A hand-turned knob on the front of an instrument needs a bearing that also houses its click. Measure from the knob's axis and the front panel's inner face.

The panel is 1.5 mm sheet with a 42.5 mm hole, cut flat 15.75 mm below the axis. Two M3 studs point inward, 27 mm either side. The knob has a 24.85 mm anodised journal reaching 19 mm behind the datum face, and a shoulder 2 mm ahead of it. Behind your part a retaining ring turns with the journal; its lugs sweep 16.35 mm radius. The cast frame's sill lies 16 mm below the axis and ends 14 mm behind the datum face.

A 4 mm ball, directly above the axis at 17 mm radius, is pushed forward into the shoulder with 7.3 N by a 3.8 mm spring, 8.7 mm long when fitted. Turning takes up to 0.3 N m, 18 N sideways on the ball. Dry, 0 to 40 °C; 1,000 a year.

The journal must run dry for years, so the bush is acetal, which slides on anodised aluminium without grease. At 1,000 a year it is turned from bar, with the flat and holes milled; a mould would not pay.

A 42 mm spigot fills the panel's hole and ends 0.2 mm short of the knob's shoulder. Behind the panel a 63 × 4 mm flange takes the studs. One flat, 15.5 mm below the axis, keys the bush against turning and clears the sill by 0.5 mm.

The length comes from the retaining ring: its lugs sweep 16.35 mm, but the sill is only 16 mm away. At 17 mm long, the bush ends 1.2 mm past the frame, and the ring turns freely there.

The ball and spring share a 4.1 mm hole, 12 mm deep from the front. It leaves 5 mm of floor for the spring and 2.4 mm of wall to the 25 mm bore.

The model, in build123d:

```python
"""Turret bush, the knob's bearing.

z = 0 is the spigot's front end, 1.8 ahead of the panel's inner face; z runs back into the instrument, and y up."""

from build123d import *

LOOSE_M3 = 3.6
JOURNAL = 25
BUSH_D, BUSH_LENGTH, BUSH_FLAT, BUSH_SPIGOT, FLANGE_D, FLANGE = 42, 17, 15.5, 1.8, 63, 4  # it reaches past the frame's sill
STUD_X = 27
BALL_HOLE = 4.1
BALL_TRACK = 17
SPRING_HOLE = 12


def turned(outside, inside=None):
    """A round piece from its outside and its bore, both as (diameter, z) from the same end."""
    inside = inside or [(0, outside[0][1]), (0, outside[-1][1])]
    with BuildPart() as piece:
        with BuildSketch(Plane.XZ):
            Polygon(*[(d / 2, z) for d, z in outside + inside[::-1]], align=None)
        revolve(axis=Axis.Z)
    return piece.part


BUSH_FRONT = [(BUSH_D - 0.6, 0), (BUSH_D, 0.3), (BUSH_D, BUSH_SPIGOT), (FLANGE_D, BUSH_SPIGOT)]
BUSH_BACK = [(FLANGE_D, BUSH_SPIGOT + FLANGE), (BUSH_D, BUSH_SPIGOT + FLANGE), (BUSH_D, BUSH_LENGTH - 0.5), (BUSH_D - 1, BUSH_LENGTH)]
BUSH_INSIDE = [(JOURNAL + 1, 0), (JOURNAL, 0.5), (JOURNAL, BUSH_LENGTH)]

with BuildPart() as bush:
    add(turned(BUSH_FRONT + BUSH_BACK, BUSH_INSIDE))
    split(bisect_by=Plane.XZ.offset(BUSH_FLAT), keep=Keep.BOTTOM)
    with GridLocations(2 * STUD_X, 0, 2, 1):
        Hole(LOOSE_M3 / 2)
    with Locations((0, BALL_TRACK)):
        Hole(BALL_HOLE / 2, SPRING_HOLE)

result = bush.part
```
